Coffee leaves a double-walled pot through a spout that crosses the air space between the walls and closes it against wash water. From the pot's axis, the inner vessel's outside is at 45.5 mm radius, widening near the top to a flange of 49.5 mm radius at 208 to 208.5 mm above the table. The outer wall is at 52 mm and will be notched to suit. A full charge stands at 174 mm, and the opening must start above 180 mm. A lid skirt hangs down to 196.2 mm, and at least 80 mm² must stay open below it. The tip may reach 75 mm from the axis and must not rise above the rim at 208.5 mm. The yearly need is 20,000, with a bright finish.

The spout is one piece of 0.8 mm stainless 304 sheet, blanked, formed in a die, trimmed and polished. It is a V in two parts.

The neck runs level through the wall with one constant section: 42 degrees between its sides and a 2 mm keel radius. A straight punch can therefore cut a matching notch. Its inside starts at 182.8 mm, above the full charge, and leaves 91 mm² open below the skirt.

Outside the wall the V opens to 80 degrees, and its keel leans out 27 degrees from upright. The tip lies 67 mm from the axis, 15 mm beyond the wall, and gathers the stream to the keel.

The inner end is trimmed to the vessel's outside, including its widening mouth and flange, so it butts there and can be welded from outside. The top is cut level with the rim.

CAD program (OpenSCAD, mm):

```openscad
// Spout.

$fn = 96;

BODY_R = 52;
RIM_Z = 208;
WALL = 0.5;  // shell and liner
FLANGE_R = 49.5;
MOUTH_R = 47.5;
MOUTH_ROUND = 1;
TOP_Z = RIM_Z + WALL;
BORE_R = 45;
FLOOR_Z = 10;
FLOOR_ROUND = 6;
CONE_ANGLE = 30;
CONE_ROUND = 3;
SPOUT_TIP = 67;
SPOUT_LEAN = 27;
BEAK_ANGLE = 80;
KEEL_R = 2;
SPOUT_T = 0.8;
NOTCH_Z = RIM_Z - 26;  // its straight neck lies in the shell's notch and butts on the liner
NOTCH_ANGLE = 42;
LID_R = MOUTH_R - 0.5;
LID_Z = TOP_Z - 0.8;
LID_T = 1.5;  // the lid's lower edge rests on the cone under the liner's mouth, and so places it
SEAT_Z = LID_Z - LID_T;
BACK_X = BORE_R - 10;  // the spout's forms start here, well inside the liner
SECTOR = 60;  // wide enough for the whole spout
ARC_STEPS = 6;

function unit(v) = v / norm(v);

// The points that round the corner p between its neighbours a and b.
function rounded(a, p, b, r) =
    r == 0 ? [p] :
    let (
        u = unit(a - p),
        w = unit(b - p),
        half = acos(u * w) / 2,
        centre = p + unit(u + w) * r / sin(half),
        start = p + u * r / tan(half) - centre,
        from = atan2(start.y, start.x),
        sweep = sign(cross(-u, w)) * (180 - 2 * half)
    )
    [for (i = [0:ARC_STEPS])
        let (angle = from + sweep * i / ARC_STEPS)
        centre + r * [cos(angle), sin(angle)]];

// A sector of revolution through the corners [r, z, rounding], closed along the axis.
module turned(corners) {
    last = len(corners) - 1;
    points = [
        [0, corners[0][1]],
        for (c = corners) [c[0], c[1]],
        [0, corners[last][1]]
    ];
    rotate([0, 0, -SECTOR / 2])
        rotate_extrude(angle = SECTOR, $fn = 180)
            polygon([
                points[0],
                for (i = [0:last])
                    each rounded(points[i], points[i + 1], points[i + 2], corners[i][2]),
                points[last + 2]
            ]);
}

// The room in the liner under a thick plate, grown by so much.
module liner_form(out, reach = BODY_R) {
    function cone_z(r) =
        SEAT_Z + (r - LID_R) / tan(CONE_ANGLE) - out * tan(CONE_ANGLE / 2);

    top = TOP_Z - out;
    turned([
        [BORE_R + out, FLOOR_Z - out, FLOOR_ROUND + out],
        [BORE_R + out, cone_z(BORE_R), CONE_ROUND - out],
        [MOUTH_R + out, cone_z(MOUTH_R), MOUTH_ROUND + out],
        [MOUTH_R + out, top, MOUTH_ROUND - out],
        [reach, top, 0],
        [reach, RIM_Z + 10, 0]
    ]);
}

// Two sharp Vs, one keel radius inside the spout's outer face:
// the neck's half width at a level, and the beak's reach at a half width and level.
function neck_y(z) = (z - NOTCH_Z - KEEL_R) * tan(NOTCH_ANGLE / 2);
function beak_x(y, z) =
    SPOUT_TIP - (KEEL_R + y / tan(BEAK_ANGLE / 2) - (z - TOP_Z) * sin(SPOUT_LEAN)) / cos(SPOUT_LEAN);

// The room under a level, wide enough for the whole spout.
module below(z) {
    cylinder(r = 2 * BODY_R, h = z);
}

// The beak and its neck, so far in from their outer face.
module spout_form(inset) {
    hull()
        for (z = [NOTCH_Z + KEEL_R, RIM_Z + 10], side = [-1, 1]) {
            y = neck_y(z);
            for (p = [[BACK_X, side * y], [beak_x(y, z), side * y], [beak_x(0, z), 0]])
                translate([p.x, p.y, z])
                    sphere(r = KEEL_R - inset, $fn = 48);
        }
}

module spout() {
    difference() {
        intersection() {
            spout_form(0);
            below(TOP_Z);
        }
        spout_form(SPOUT_T);
        liner_form(WALL, FLANGE_R);
    }
}

spout();
```
